Inside a grease-filled dividing head, a sprung pawl 9.96 mm wide, 11.9 mm thick and 34 mm long slides level into a notched wheel of 36 mm radius, and needs a fixed guide, 300 a year, that keeps it on a line 5 mm above the spindle axis. The pawl's tip moves between 31 and 36 mm from the axis a million times, its tooth takes 600 N upward at 33.5 mm, and its 6 mm spring needs a flat stop 71.5 mm from the axis. The guide stands on a flat, machined iron seat, square to the axis, which starts 45 mm out and carries the pawl's flat side; there is room from 18 mm below the axis to 33 mm above, out to 75 mm from it, and 23 mm from the seat to the cover, screw heads included.

Side load and straight sliding decide this guide. It is a block of C45, 37 x 40 x 16 mm, milled from one side: the channel is open below, and the iron seat closes it. At the channel's mouth the pressure peaks near 9 MPa (600 N, 17.5 mm off mid-length, on 27 x 11.9 mm), so I leave the steel unhardened.

- **Channel:** 10 x 12 mm gives the pawl 0.04 mm of side play and 0.1 mm of height.
- **Front:** the block reaches past the seat to 37.5 mm from the axis. The tooth then overhangs by 4 mm; starting at the seat's edge would make it 11.5 mm.
- **Rear:** the last 7 mm widen to 17 mm, so the cutter's round corners lie outside the pawl's path and the spring's stop is flat. A 6 mm hole lets out the 0.6 cm³ of grease that each lift displaces.
- **Fixing:** four M5 screws clamp it and two 4 mm dowels place it. One dowel hole is a slot pointing at the other, so their spacing is not critical.

The part in OpenSCAD (millimetres):

```openscad
// Pawl guide.
// x = 0 is the channel's mouth, 37.5 mm from the spindle axis, and x points away from the axis;
// y = 0 is the pawl's line, 5 mm above the axis, and y points down; z = 0 is the iron seat.

$fn = 96;

BREAK = 0.5;
CLEAR = 5.5;  // M5
DOWEL_FLOAT = 1;  // the second dowel's hole is a slot, this much longer than wide, that points at the first
VENT_D = 6;
LOCK_W = 10;
LOCK_T = 12;
GUIDE_L = 37;
GUIDE_W = 40;
GUIDE_T = 16;
GUIDE_WAY = 34;
GUIDE_END = [7, 17];
GUIDE_SCREWS = [for (u = [16, 30], v = [-14, 14]) [u, v]];
GUIDE_DOWELS = [for (v = [-14, 14]) [23, v]];
GUIDE_DOWEL = [4, 16];
GUIDE_VENT = [GUIDE_WAY - GUIDE_END[0] / 2, 0];  // the vent lets grease in and out behind the pawl
GUIDE_SLOT_DEPTH = GUIDE_DOWEL[1] / 2 + BREAK;

eps = 0.01;

// A slot along y, with its round ends' centres this far apart.
module slot(centers, width) {
    hull()
        for (y = [-centers / 2, centers / 2])
            translate([0, y]) circle(d = width);
}

// Holes through the guide.
module holes(places, d) {
    for (place = places)
        translate([place[0], place[1], -eps])
            cylinder(d = d, h = GUIDE_T + 2 * eps);
}

difference() {
    translate([0, -GUIDE_W / 2, 0]) cube([GUIDE_L, GUIDE_W, GUIDE_T]);

    translate([0, 0, -eps]) linear_extrude(LOCK_T + eps) {
        translate([-1, -LOCK_W / 2]) square([GUIDE_WAY + 1, LOCK_W]);
        translate([GUIDE_WAY - GUIDE_END[0] / 2, 0])
            slot(GUIDE_END[1] - GUIDE_END[0], GUIDE_END[0]);
    }

    holes(GUIDE_SCREWS, CLEAR);
    holes(GUIDE_DOWELS, GUIDE_DOWEL[0]);
    holes([GUIDE_VENT], VENT_D);

    translate([GUIDE_DOWELS[1][0], GUIDE_DOWELS[1][1], -eps])
        linear_extrude(GUIDE_SLOT_DEPTH + eps)
            slot(DOWEL_FLOAT, GUIDE_DOWEL[0]);
}
```
